Case for a drone's battery, carried on top of the body and changed in the field. 40 a year.

Datum: pack centre, on the seat, x forward, in mm.
- Pack: 208 x 82 x 50, 1.9 kg. It needs 4 of height to swell.
- Two 8 AWG leads, together 12 x 6, leave the rear end 36.4 above the pack's base. A rubber block round them, 30 wide, 28 high and 6 thick, reaches 10 below their centre and must be held.
- Two rails on the seat, inner faces 86.6 apart. Each has a rebate 3 deep and 2.7 high, from x = -45, where it is shut, to its open front.
- One M4 thumb screw at x = 126 holds the case.
- Lid: four 2.9 mm tapping screws at (±107.6, ±37).
- 3 g in any direction, about 62 N. Rain and melt water must drain. -20 to 40 °C.

At 40 a year a deep box like this isn't worth a mould. It is printed in ASA, which stands sun and frost, floor down.

The case is 224 x 86 x 56 mm with 1.6 mm walls. The pack lies between two flat bulkheads with 0.2 mm at each end and has 4.4 mm above it to swell. Behind each bulkhead a hollow end wall leaves solid corners for the lid screws.

Lips 100 mm long, 3 mm wide and 2.4 mm high slide under the rails and stop at their shut end. An upward pull of 31 N per side bends them with only about 1 MPa. A 3 mm tab at the front takes the thumb screw.

At the rear, the slot for the leads is open to the rim, so pack, leads and rubber block drop in together. The block is caught between the end wall and the pack. Slots of 5 x 2 mm at floor level let water out.

CAD program (CadQuery, mm):

```python
"""Battery case. Its lips slide under the two rails, and a thumb screw holds the tab. The pack lies between two flat bulkheads; its leads drop into a slot."""

import cadquery as cq

CLEAR = {2: 2.4, 3: 3.4, 4: 4.5}
PILOT_D = 2.3  # for 2.9 tapping screws
WALL = 1.6


def four(x, y):
    """The corners of a centred rectangle."""
    return [(x, -y), (-x, -y), (-x, y), (x, y)]


CASE_X, CASE_L, CASE_W, CASE_H, CASE_R = -5, 224, 86, 56, 6
CASE_DRAINS = four(98, CASE_W / 2)
CASE_DRAIN = (5, 2)
CASE_SCREWS, CASE_PILOT_DEPTH = four(107.6, 37), 10
CASE_WELLS = [(0, 30.4), (-24.8, 16), (24.8, 16)]  # y and width of the hollows behind each bulkhead
PACK_SIZE = (208, 82, 50)
LEAD_Z, LEAD_SLOT = 38, (20, 11)
LEAD_GROMMET_DOWN = 10
LIP_L = 100
LIP_W = 3
LIP_H = 2.4
TAB_L, TAB_W, TAB_T, THUMB_X = 24, 22, 3, 121


def pad(x, y, length, width, z, height, r=0):
    """A rectangle with corner radius r, extruded from the level z."""
    body = cq.Workplane("XY", origin=(x, y, z)).rect(length, width).extrude(height)
    return body.edges("|Z").fillet(r) if r else body


bulkhead_x = PACK_SIZE[0] / 2 + 0.2
well_x, well_l = (bulkhead_x + CASE_L / 2) / 2, CASE_L / 2 - bulkhead_x - 2 * WALL

case = (
    pad(0, 0, CASE_L, CASE_W, 0, CASE_H, CASE_R)
    .union(pad(-CASE_X, 0, LIP_L, CASE_W + 2 * LIP_W, 0, LIP_H, 1))
    .union(pad(CASE_L / 2, 0, 2 * TAB_L, TAB_W, 0, TAB_T, CASE_R))
    .cut(pad(0, 0, 2 * bulkhead_x, CASE_W - 2 * WALL, WALL, CASE_H))
)
for y, width in CASE_WELLS:
    for x in (-well_x, well_x):
        case = case.cut(pad(x, y, well_l, width, WALL, CASE_H))
    case = case.cut(pad(0, y, 2 * well_x, CASE_DRAIN[0], WALL, CASE_DRAIN[1]))

case = case.cut(pad(-bulkhead_x, 0, 3 * WALL, CASE_WELLS[0][1], LEAD_Z - LEAD_GROMMET_DOWN, CASE_H))
lead_slot = (
    cq.Workplane("YZ", origin=(-CASE_L / 2, 0, LEAD_Z + (CASE_H - LEAD_SLOT[1]) / 2))
    .rect(LEAD_SLOT[0], CASE_H)
    .extrude(WALL)
    .edges("|X")
    .fillet(5)
)
case = case.cut(lead_slot)

for x, y in CASE_DRAINS:
    case = case.cut(pad(x, y, CASE_DRAIN[0], 3 * WALL, WALL, CASE_DRAIN[1]))

pilots = (
    cq.Workplane("XY", origin=(0, 0, CASE_H))
    .pushPoints(CASE_SCREWS)
    .circle(PILOT_D / 2)
    .extrude(-CASE_PILOT_DEPTH)
)
thumb_hole = cq.Workplane("XY").center(THUMB_X - CASE_X, 0).circle(CLEAR[4] / 2).extrude(TAB_T)

result = case.cut(pilots).cut(thumb_hole)
```
